- Seals and holds a cable where it leaves a motor's rear housing sideways. Datum: housing's back face (height 0) and motor axis; cable along +X at height 5.5.
- Cable: six leads in a sleeve 4.6 across.
- Notch: floor at height 2, 8 wide there with 1 mm corner radii, opening 3° a side toward the stator. Its wall runs from radius 25.2 to 28; above height 12 only a lip is left of it, from radius 27 to 28 and up to height 14.3.
- Stator: closes the notch from above. Its end face is at height 12, 54 across, and steps out to 56 at height 14.5.
- Inside, an eight-sided plastic former turns a flat side to the notch, 22.4 from the axis. Outside, stay within radius 32.
- It goes in with the cable, before the stator, and must not fall out or slide.
- -20 °C up to a hot motor.
- 20,000 a year.

The stator closes the notch, so I let it do the clamping: the grommet is made too big and squeezed in place. EPDM stays soft at -20 °C and stands the motor's heat. It is pressed in a shut mould, with a side pin for the cable's hole.

The middle follows the notch but is 0.4 wider on each side. Its top stands 0.4 above the stator's end face and above the 56 mm step, and is shaped round the 54 mm rim so that it also fills the notch through the housing's lip. The hole is 4.3 for a 4.6 sleeve, and the squeeze tightens it further.

Flanges 11.6 wide lie inside and outside the wall, so a pull either way meets the housing. The inner one starts at radius 23, clear of the former, and the outer one ends at 29.2. Both begin 1 mm above the notch's floor.

The part in CadQuery (millimetres):

```python
"""Grommet. It stands on the floor of the rear bell, with a flange on each side of the wall; it is drawn free, before notch and stack squeeze it on the sleeve."""

import math
import cadquery as cq

BODY_L = 39
SHEET = 0.5
STATOR_SHEETS = 22
FRONT_SHEETS = 9
REAR_SHEETS = 5
BAND_FRONT = 13.5
STACK = SHEET * (FRONT_SHEETS + STATOR_SHEETS + REAR_SHEETS)
STACK_FRONT = BAND_FRONT - SHEET * FRONT_SHEETS
STACK_REAR = STACK_FRONT + STACK
REGISTER_D = 54
CAST_R = 1
SEAM = 0.2  # the lips stop short, so that the bells seat on the stack's ends
REAR_LIP = REAR_SHEETS * SHEET - SEAM
REAR_SEAT = BODY_L - STACK_REAR
REAR_FLOOR = 2
NOTCH_W = 8  # for the grommet
NOTCH_DRAFT = 3
CABLE_H = 5.5  # from the back face
GROMMET_BORE = 4.3  # grips the sleeve
GROMMET_SQUEEZE = 0.4  # by each side of the notch, and by the stack
GROMMET_SEAT = REAR_SEAT + GROMMET_SQUEEZE
GROMMET_TOP = GROMMET_SEAT + REAR_LIP + SEAM
GROMMET_W = 11.6
GROMMET_IN = 23
GROMMET_OUT = 29.2
GROMMET_GROOVE = (50.4, 56.1)


def slope(degrees):
    return math.tan(math.radians(degrees))


def notch_outline(top, width=NOTCH_W):
    """The cable notch, seen along the cable."""
    low, high = width / 2, width / 2 + (top - REAR_FLOOR) * slope(NOTCH_DRAFT)
    return (
        cq.Sketch()
        .polygon([(-low, REAR_FLOOR), (low, REAR_FLOOR), (high, top), (-high, top), (-low, REAR_FLOOR)])
        .vertices("<Y")
        .fillet(CAST_R)
    )


def flat_ring(bore, d, thickness):
    return cq.Workplane("XY").circle(d / 2).circle(bore / 2).extrude(thickness)


rim, foot = GROMMET_TOP, REAR_FLOOR + CAST_R
length = GROMMET_OUT - GROMMET_IN
across = cq.Workplane("YZ", origin=(GROMMET_IN, 0, 0))

grommet = (
    cq.Workplane("XY", origin=(GROMMET_IN, 0, foot))
    .box(length, GROMMET_W, rim - foot, centered=(False, True, False))
    .edges("|Z")
    .fillet(0.5)
    .cut(flat_ring(*GROMMET_GROOVE, rim).translate((0, 0, REAR_FLOOR)))
    .union(across.placeSketch(notch_outline(rim, NOTCH_W + 2 * GROMMET_SQUEEZE)).extrude(length))
    .cut(cq.Workplane("XY", origin=(0, 0, GROMMET_SEAT)).circle(REGISTER_D / 2).extrude(rim))
    .cut(across.moveTo(0, CABLE_H).circle(GROMMET_BORE / 2).extrude(length))
)

result = grommet
```
